A servo rotor is a pack of steel sheets with magnets round it. A ring at each end has to hold the pack together on the shaft and offer metal to drill away when the rotor is balanced.
- Shaft seat: straight knurl, 14.15 mm over the crests.
- Pack: 38 mm long and 33 mm outside. The magnets lie between radius 13.2 and 16.2 mm, and the ring touches their ends.
- The ring must not draw the magnets' field away from the air gap.
- The finished rotor is slid through a 34 mm stator bore.
- A shaft shoulder, 16 mm across, stands 3 mm ahead of the pack; behind the pack the seat runs on for 4 mm.
- Speed up to 4000 rpm.
- Quantity: 20,000 a year.

Steel against the magnets' ends would short part of their field, so the ring is brass. Brass is also heavy, which makes each balancing hole count, and C360 turns and drills cleanly. A plain ring bored and parted off bar needs no other process.

The 14 mm bore is 0.15 mm smaller than the knurl's crests. They bite in as the ring is pressed on, and it then holds the pack along the shaft.

The outside is 31 mm. That overlaps the magnets' ends by 2.3 mm and stays 1 mm inside the rotor's rim, so the leading ring enters the stator bore with 1.5 mm to spare all round. Three millimetres of thickness fills the space to the shoulder and gives about 15 g of brass, with depth for shallow drilling near the rim. All edges are broken by 0.3 mm, which also leads the ring on to the knurl.

The model, in CadQuery:

```python
"""Balance ring."""

import cadquery as cq

CORE_BORE = 14
RING_D, RING_T = 31, 3


def tube(bore, outside, z0, z1, edge):
    """A ring with broken edges."""
    a, b = bore / 2, outside / 2
    return (
        cq.Workplane("XZ")
        .polyline([
            (a + edge, z0), (b - edge, z0), (b, z0 + edge), (b, z1 - edge),
            (b - edge, z1), (a + edge, z1), (a, z1 - edge), (a, z0 + edge),
        ])
        .close()
        .revolve(360, (0, 0, 0), (0, 1, 0))
    )


result = tube(CORE_BORE, RING_D, 0, RING_T, 0.3)
```
